Between a cymbal and its steel post there has to be something that keeps the cymbal's hole off the M8 thread. From the bottom up, the post carries a steel washer 40 mm across, this part, a felt, the cymbal, a second felt and a wing nut with a 13 mm hub. The felts are 40 mm across and 15 mm thick, with 12 mm holes. The cymbal is 1 mm thick with a 12.7 mm hole.

The cymbal must swing freely, however hard the nut is tightened; 2 N m is usual. It wears against this part at every stroke, and rattles are not acceptable. 20,000 are needed a year.

Two jobs go into one moulding: a sleeve that guards the thread, and a flange that lies between washer and felt. PA6 is quiet against metal and wears well.

The sleeve's length protects the swing. Felts and cymbal stack to 31 mm; the sleeve stands 30 mm above the flange. The nut therefore stops on the sleeve after squeezing the felts by 1 mm, and more torque doesn't choke the cymbal. At 2 N m the nut pushes 1,250 N on about 48 mm² of sleeve end, or 26 MPa, which nylon can take.

Outside, the sleeve is 12 mm at the flange and 11.3 mm at its tip, so a 12.7 mm hole always has play. The bore narrows to 8.2 mm at the top and is wider below. Both tapers are draft and run the same way, which keeps the wall at an even 1.6 mm. The flange is 39 mm across and 2 mm thick, with a 0.8 mm fillet where the sleeve meets it.

The model, in CadQuery:

```python
"""Seat."""

from math import radians, tan
import cadquery as cq

M8 = 8
SEAT_D, SEAT_T, SLEEVE_D, SLEEVE_L = 39, 2, 12, 30  # the nut locks on the sleeve, and squeezes the felts by 1 mm


def slope(angle):
    return tan(radians(angle))


lean = (SLEEVE_L + SEAT_T) * slope(0.6)
seat = (
    cq.Workplane("XZ")
    .polyline([
        (M8 / 2 + 0.1 + lean, 0), (SEAT_D / 2, 0), (SEAT_D / 2 - 0.1, SEAT_T), (SLEEVE_D / 2, SEAT_T),
        (SLEEVE_D / 2 - lean, SEAT_T + SLEEVE_L), (M8 / 2 + 0.1, SEAT_T + SLEEVE_L),
    ])
    .close()
    .revolve(360, (0, 0, 0), (0, 1, 0))
    # the corner between sleeve and flange
    .edges("%CIRCLE")
    .edges(cq.selectors.RadiusNthSelector(3))
    .fillet(0.8)
)

result = seat
```
